A posable figure's thigh needs an outer support at the hip. Distances run inward from the torso's side face, along the hip axis.

- Torso wall: 1.5 mm thick. It has a hole 20.7 mm above the axis, with crush ribs round a 3.2 mm circle.
- Thigh: outer face at 1.0 mm, wall 1.5 mm, bore 9.66 mm on the axis. It must turn freely.
- Soft bush in the thigh: 5 mm long, centred at 12 mm, made to grip a hard 4.0 mm round. It slips at up to 125 N mm, and this part must not turn with it.
- Hip block: a hole on the axis from 21.5 to 24.3 mm, with crush ribs round a 3.4 mm circle. Its own 9.4 mm trunnion stands in a like bore in the thigh's inner side.
- Hide a wall opening that lies 16.9 to 20.7 mm above the axis and 2.6 to 4.0 mm forward.
- One leg may carry 2 N.
- 20,000 a year, the same for left and right, pressed on by hand.

The part has to bear the thigh, feed the bush a peg and stay still itself. I mould all of that in one ABS piece, parted at the rim with every peg pointing the same way.

- A hollow 9.4 mm trunnion stands in the thigh's bore with 0.11 to 0.13 mm clearance a side. The bush grips without play, so it takes the 2 N first: 2 / (4 x 5) = 0.1 N/mm², which hardly squashes it. The trunnion catches a harder push before the bush gives more than that clearance.
- Inside it runs the long peg: 4.0 mm through the bush, then 3.6 mm where it presses into the hip block.
- A second peg, 3.4 mm, enters the torso wall. At 20.7 mm from the axis it needs only 125 / 20.7 = 6 N to stop the part turning.
- The plate is 14.6 by 30.6 mm, which covers both pegs and the opening. It is 3.5 mm high and hollowed to 1.2 mm walls.
- Ribs tie trunnion and peg to the rim. They end 0.12 mm from the thigh and limit its side play.

The part in build123d (millimetres):

```python
"""Hip cheek. Z points out along the hip axis from the torso's side face, and Y up. WAIST_HALF, HIP_HALF, LEG_X, CHEEK_X and HIP_TIP_X count from the figure's middle, 28 mm further in.
The long peg is gripped by the thigh's bush and ends in the hip block; the trunnion catches the thigh under a hard push."""

import math
from functools import cache
from build123d import *

WALL = 1.5
THIN = 1.2
DRAFT = 1
RIB_DRAFT = 0.6
LEAD_IN = 0.3
SNUG = 0.06  # the ribs end twice this from the thigh
PLAY = 0.2
PEG = 4
BUSH_LENGTH = 5
WAIST_HALF = 28
HIP_HALF = 4.9
LEG_X = 16
CHEEK_X, CHEEK_THICK, CHEEK_R, CHEEK_TOP = WAIST_HALF, 3.5, 7.3, 16
CHEEK_PEG, CHEEK_PEG_Y, HIP_TIP, HIP_TIP_X = 3.4, 20.7, 3.6, 2.7
TRUNNION = 9.4  # one at the hip block and one at the cheek stand in the thigh's two bores
THIGH_HALF = 11


def rise(run, angle=DRAFT):
    return abs(run) * math.tan(math.radians(angle))


def outline(*corners):
    """A sketch through corners (x, y), or (x, y, radius) where they are round."""
    with BuildSketch() as sketch:
        Polygon(*[corner[:2] for corner in corners], align=None)
        for x, y, *radius in corners:
            if radius and radius[0] > 0:
                fillet(sketch.vertices().sort_by_distance((x, y, 0))[0], radius[0])
    return sketch.sketch


def oblong(x0, x1, y0, y1, radius=0):
    return outline((x0, y0, radius), (x1, y0, radius), (x1, y1, radius), (x0, y1, radius))


def pull(sketch, start, end, angle=DRAFT, mode=Mode.ADD):
    """Extrudes a sketch from the level start, where it has its full size, to the level end, with draft."""
    way = (0, 0, math.copysign(1, end - start))
    with BuildPart() as prism:
        extrude(Pos(0, 0, start) * sketch, amount=abs(end - start), dir=way)
        draft([face for face in prism.faces() if abs(face.normal_at().Z) < 0.5], Plane((0, 0, start), z_dir=way), angle)
    add(prism.part, mode=mode)


def rib(x0, x1, y0, y1, top, root, radius=0, mode=Mode.ADD):
    """A rib or pad that has these sizes at its top and thickens toward its root."""
    more = rise(top - root, RIB_DRAFT)
    pull(oblong(x0 - more, x1 + more, y0 - more, y1 + more, radius and radius + more), root, top, RIB_DRAFT, mode)


def turned(*profile):
    """A solid turned about Z from the corners (radius, level)."""
    with BuildPart() as part:
        revolve(Plane.XZ * outline(*profile), Axis.Z)
    return part.part


def put(solid, spots, mode=Mode.ADD):
    with Locations(*spots):
        add(solid, mode=mode)


def boss(diameter, top, root):
    return turned((0, top), (diameter / 2, top), (diameter / 2 + rise(top - root, RIB_DRAFT), root), (0, root))


def trunnion(root, end):
    r, back = TRUNNION / 2, math.copysign(LEAD_IN, end - root)
    return turned((0, root), (r + rise(end - root), root), (r, end - back), (r - LEAD_IN, end), (0, end))


def level_edges(part, level):
    return part.edges().filter_by(lambda edge: abs(edge.bounding_box().min.Z - level) + abs(edge.bounding_box().max.Z - level) < 0.001)


@cache
def cheek_form(inset=0):
    with BuildSketch() as plan:
        with Locations((0, CHEEK_TOP / 2)):
            SlotCenterToCenter(CHEEK_TOP, 2 * (CHEEK_R - inset), rotation=90)
    with BuildPart() as part:
        pull(plan.sketch, 0, CHEEK_THICK - inset)
        fillet(level_edges(part, CHEEK_THICK - inset), 2 - inset)
    return part.part


at = lambda x: x - CHEEK_X
bush, tip, inside = BUSH_LENGTH / 2 + PLAY, at(HIP_TIP_X), CHEEK_THICK - THIN
with BuildPart() as part:
    add(cheek_form())
    add(cheek_form(THIN), mode=Mode.SUBTRACT)
    end = at(LEG_X + THIGH_HALF - WALL)
    add(trunnion(inside, end))
    add(boss(TRUNNION - 2 * THIN - PLAY, inside, end - 1), mode=Mode.SUBTRACT)
    add(turned((0, inside), (PEG / 2 + 0.15, inside), (PEG / 2, at(LEG_X + bush)), (PEG / 2, at(LEG_X - bush)), (PEG / 2 - 0.1, at(LEG_X - bush - 1)),
               (HIP_TIP / 2, at(HIP_HALF + WALL)), (HIP_TIP / 2, at(HIP_HALF - THIN)), (HIP_TIP / 2 - LEAD_IN, tip), (0, tip)))
    reach = CHEEK_R - THIN + LEAD_IN
    for x, y in ((reach, THIN / 2), (THIN / 2, reach)):  # ribs tie peg and trunnion to the rim, and the thigh runs against them
        rib(-x, x, -y, y, at(LEG_X + THIGH_HALF + 2 * SNUG), inside)
    r = CHEEK_PEG / 2
    put(turned((0, inside + 0.5), (r + 0.05, inside + 0.5), (r, 0), (r, -2), (r - LEAD_IN, -4.5), (0, -4.5)), [(0, CHEEK_PEG_Y)])

result = part.part
```
